Above a sprayer's tank, a small frame carries the pump and its motor side by side. This beam is its main cross support. x is measured from the middle of the beam.

- It rests on two posts at x ±400, each with an upward-facing M8 thread. A 13 mm outside sleeve must pass upright through the beam there.
- From the rear, 20 mm square tubes meet it at x ±138 and ±232; from the front, at x ±232 and ±292.
- The motor overhangs to the front, with the rear tubes holding it down. The beam then carries about 300 N at x -262. Take the same at x 262, and three times both for bumps.
- The space below is taken by the tank, 14 mm under the beam.
- Vibration at 16 Hz, spray, weather.
- One per machine, 50 a year.

Tubes arrive from both sides, 20 mm high, so a 20 × 20 mm beam gives flush welds and keeps the tank's clearance. I use S235 tube with a 2 mm wall, sawn square at 840 mm.

With bumps, 900 N acts 138 mm inside each post. That is 124 N·m on a section modulus of about 727 mm³, or 171 MPa against 235.

The beam runs 20 mm past the middle of each post, which leaves about 13 mm of tube beyond the bolt's hole. The holes are 13.25 mm, drilled through both walls, a close fit on the sleeves. They just stay within the tube's 14 mm flat between its rounded corners. Without a sleeve, bolt tension would squeeze the thin walls and then fade under vibration.

CAD program (CadQuery, mm):

```python
"""Frame beam."""

import cadquery as cq

SIDES = (-1, 1)  # left, right

TUBE = 20
SQUARE = dict(w=TUBE, h=TUBE, wall=2, r=3)
CAGE_X = 400
OVERHANG = 20
SLEEVE_HOLE = 13.25

length = 2 * (CAGE_X + OVERHANG)
holes = [(s * CAGE_X, 0) for s in SIDES]

w, h, wall, r = SQUARE.values()
bore = cq.Workplane("XY").box(length, w - 2 * wall, h - 2 * wall).edges("|X").fillet(r - wall)
tube = (
    cq.Workplane("XY")
    .box(length, w, h)
    .edges("|X")
    .fillet(r)
    .cut(bore)
    .cut(cq.Workplane("XY").pushPoints(holes).circle(SLEEVE_HOLE / 2).extrude(h, both=True))
)

result = tube
```
